This part guides a 6.7 kg battery pack as it slides down beside a drone's body, and stops it climbing off its socket when the aircraft is jolted. A thumb must be able to release it. Take as datum the point on the body's flat side wall at the pack's middle, level with the arms. The pack is 190 mm wide, its inner face hangs 7 mm off the wall, its upright corners have 12 mm radii, and its top edge is 96 mm up. The wall ends 47 mm up, with free space behind that line higher up. M4 threads wait in the wall 22 mm up, at -70, 0 and 70 mm; their button heads are 2.2 mm high. The battery socket fills the wall below -3.5 mm. It lives outdoors among mud and spray. Yearly need: 8,000.

Guide and catch can be one moulding if the material springs, so I choose glass-filled nylon. The plate is 3 mm thick: with the screw heads that makes 5.2 of the 7 mm behind the pack.

Two upright ribs guide the pack with about 0.4 mm of play a side. They reach 26 mm off the wall, because the pack's corner radius ends only at 19 mm.

A tongue rises from the middle to 118 mm. Its barb sits 0.2 mm above the pack's top edge and overlaps it by 3 mm. A ramp above the barb lets the descending pack push the tongue back. The tongue is free for 49 mm above the wall, so the bending strain is 1.5 x 3 x 3 / 49² = 0.6%, which this nylon bears repeatedly. The 22 mm above the barb's edge, ramp included, are the thumb's tab.

The barb is five thin ribs instead of a block, so that it does not sink as it cools.

The part in build123d (millimetres):

```python
"""Side panel. Guides a battery and hooks over its shoulder.

The origin is the datum on the wall: x runs along the wall, y is up, z points off the wall toward the pack.
"""

import math
from build123d import *

BODY_W = 120
BATTERY = (140, 190, 292)  # 320 over its handle
BATTERY_X = 137
BATTERY_Z = -196
PANEL_SCREWS = [(-70, 22), (0, 22), (70, 22)]
CUT, KEEP = Mode.SUBTRACT, Mode.INTERSECT
END = Plane.YZ  # sketch in y and z; heights run along x


def tan(angle):
    return math.tan(math.radians(angle))


def outline(corners):
    """A flat face through corners (x, y) or (x, y, radius)."""
    points = [Vector(*c[:2]) for c in corners]
    if sum(a.cross(b).Z for a, b in zip(points, points[1:] + points[:1])) < 0:
        return outline(corners[::-1])
    turns = []
    for k, (corner, p) in enumerate(zip(corners, points)):
        if len(corner) < 3 or not corner[2]:
            turns.append([p])
            continue
        back, on = (points[k - 1] - p).normalized(), (points[(k + 1) % len(points)] - p).normalized()
        half = math.acos(back.dot(on)) / 2
        reach = corner[2] / math.tan(half)
        turns.append([p + back * reach, p + (back + on).normalized() * (corner[2] / math.sin(half) - corner[2]), p + on * reach])
    edges = []
    for turn, following in zip(turns, turns[1:] + turns[:1]):
        if len(turn) == 3:
            edges.append(Edge.make_three_point_arc(*turn))
        if (following[0] - turn[-1]).length > 1e-6:
            edges.append(Edge.make_line(turn[-1], following[0]))
    return Face(Wire(edges))


def both_sides(corners):
    """The corners of the half at +x, and their mirror image."""
    return list(corners) + [(-c[0], *c[1:]) for c in corners[::-1]]


def oblong(w, h, r=0, x=0, y=0):
    return outline([(x + i * w / 2, y + j * h / 2, r) for i, j in ((-1, -1), (1, -1), (1, 1), (-1, 1))])


def prism(face, z0, z1, draft=0, on=Plane.XY, mode=Mode.ADD):
    """Extrudes a face from height z0 to z1 over a plane; with draft it narrows toward z1."""
    solid = extrude(face, amount=abs(z1 - z0), dir=(0, 0, 1), taper=draft, mode=Mode.PRIVATE)
    add(on * Pos(0, 0, z0) * (solid if z1 > z0 else solid.mirror(Plane.XY)), mode=mode)


def rounds(d, z0, z1, at=((0, 0),), draft=0, on=Plane.XY, mode=Mode.ADD):
    """Round bosses of diameter d at z0; with draft they narrow toward z1."""
    high, solids = abs(z1 - z0), []
    for x, y in at:
        foot = Plane((x, y, z0), z_dir=(0, 0, z1 - z0))
        solids.append(on * (Solid.make_cone(d / 2, d / 2 - high * tan(draft), high, foot) if draft else Solid.make_cylinder(d / 2, high, foot)))
    add(solids, mode=mode)


def holes(d, z0, z1, at=((0, 0),), draft=0, on=Plane.XY):
    rounds(d, z0, z1, at, draft, on, CUT)


shoulder, face = BATTERY_Z + BATTERY[2] + 0.2, BATTERY_X - BATTERY[0] / 2 - BODY_W / 2
with BuildPart() as panel:
    prism(outline(both_sides([(104, 0, 4), (104, 44, 4), (18, 44, 8), (15, shoulder + 22, 6)])), 0, 3, 1)
    for side in (-1, 1):
        prism(oblong(2.4, 40, 0.8, side * (BATTERY[1] / 2 + 1.4), 22), 3, 26, 0.6)
    for x in (-10, -5, 0, 5, 10):  # the barb's ribs, with their lead-in
        with BuildPart():
            prism(outline([(shoulder - 0.1, 3), (shoulder, face + 3), (shoulder + 1, face + 3), (shoulder + 16, 3)]), x - 2, x + 2, on=END)
            prism(oblong(2, 60, 0, x, shoulder), 3, 12, 1, mode=KEEP)
    holes(4.5, 0, 3, PANEL_SCREWS)

result = panel.part
```
